This is the seat for a toothed rack on the front of a welded steel column. The rack is 29 × 29 mm and 2,545 mm long, and two seats end to end carry it; that is 400 a year.

Use the rack's back edge and the column's front face as datum. The rack's underside must lie 18 mm off the column. Its M8 screws sit 9 mm from the back edge at 127 mm pitch, the first 64 mm from the end. The pinion's teeth come to within 23 mm of the back edge and reach slightly below the rack. Behind the back edge there is 28 mm of room before the next rail's seat.

The pinion drives with up to 7.5 kN along the rack and pushes it backwards with 2.7 kN. The column warps by millimetres when it is welded, but the rack must end up straight.

Straightness can't survive the column's welding, so the strip is welded on as a plain bar and milled afterwards. A 25.4 mm square bar of S235 leaves 3.4 mm to take off above the finished height of 22 mm.

The mill cuts a seat 18 mm high and leaves a shoulder standing 4 mm above it, 6.4 mm wide. The rack's back is pushed against that shoulder, which takes the 2.7 kN, so the screws' grip has to hold only the force along the rack.

The seat is 19 mm wide. That surrounds the screws at 9 mm and still stops 4 mm short of the pinion's teeth. The shoulder's 6.4 mm stays well inside the room behind.

Each strip is 1,270 mm long, ten screw pitches, so the hole pattern runs on across the joint. The M8 threads go through the full 18 mm.

The model, in build123d:

```python
"""Rack strip."""

from collections import namedtuple
from build123d import *

LEAD_IN = 1
PITCH = {3: 0.5, 4: 0.7, 5: 0.8, 6: 1, 8: 1.25, 10: 1.5, 12: 1.75, 16: 2, 20: 2.5, 36: 1.5}
TAP_DRILL = {3: 2.5, 4: 3.3, 5: 4.2, 6: 5, 8: 6.8, 10: 8.5, 12: 10.2, 16: 14, 20: 17.5, 36: 34.5}
DOWN = (0, 0, -1)
ON_BASE = (Align.CENTER, Align.CENTER, Align.MIN)
Holes = namedtuple("Holes", "name kind d depth spots way through fine cone", defaults=(DOWN, False, None, None))


def thread_pitch(h):
    return h.fine or PITCH[h.d]


def tap_drill(h):
    return h.d - h.fine if h.fine else TAP_DRILL[h.d]


def grid(xs, ys):
    return [(x, y) for x in xs for y in ys]


def level(points, z):
    return [(x, y, z) for x, y in points]


def ream_drill(d):
    return round(d) - (0.2 if d < 13 else 0.5)


SHOULDER = 4
RACK_SCREW_HIGH, RACK_SCREW_END, RACK_SCREW_PITCH = 9, 64, 127
RACK_STRIP_WIDE, RACK_STRIP_THICK, RACK_STRIP_LONG, RACK_SEAT = 25.4, 18, 10 * RACK_SCREW_PITCH, 19
RACK_STRIP_HOLES = [Holes("rack screws", "tap", 8, RACK_STRIP_THICK, level(grid((-RACK_SCREW_HIGH,), range(RACK_SCREW_END, RACK_STRIP_LONG, RACK_SCREW_PITCH)), RACK_STRIP_THICK), DOWN, True)]


def cut_holes(families):
    """Cuts families of holes into the part that is being built. A blind thread's drill goes three pitches deeper."""
    for h in families:
        with Locations(*[Plane(p, z_dir=h.way).location for p in h.spots]):
            Cylinder(h.d / 2, h.depth, align=ON_BASE, mode=Mode.SUBTRACT)
            if h.kind == "tap" and not h.through:
                Cylinder(tap_drill(h) / 2, h.depth + 3 * thread_pitch(h), align=ON_BASE, mode=Mode.SUBTRACT)
            if h.kind == "ream" and not h.through:
                Cylinder(ream_drill(h.d) / 2, h.depth + 1.5, align=ON_BASE, mode=Mode.SUBTRACT)
            if h.kind == "drill" and not h.through:
                with Locations((0, 0, h.depth)):
                    Cone(h.d / 2, 0, 0.3 * h.d, align=ON_BASE, mode=Mode.SUBTRACT)
            if h.kind == "seat":
                Cone(h.d / 2 + LEAD_IN, h.d / 2, LEAD_IN, align=ON_BASE, mode=Mode.SUBTRACT)
            if h.cone:
                Cone(h.cone / 2, h.d / 2, (h.cone - h.d) / 2, align=ON_BASE, mode=Mode.SUBTRACT)


def block(xs, ys, zs, mode=Mode.ADD):
    with Locations((min(xs), min(ys), min(zs))):
        Box(abs(xs[1] - xs[0]), abs(ys[1] - ys[0]), abs(zs[1] - zs[0]), align=Align.MIN, mode=mode)


sides = (-RACK_SEAT, RACK_STRIP_WIDE - RACK_SEAT)
edge = 0
long = RACK_STRIP_LONG
thick = RACK_STRIP_THICK
holes = RACK_STRIP_HOLES

with BuildPart() as part:
    block(sides, (0, long), (0, thick))
    block((edge, sides[1]), (0, long), (thick, thick + SHOULDER))
    cut_holes(holes)

result = part.part
```
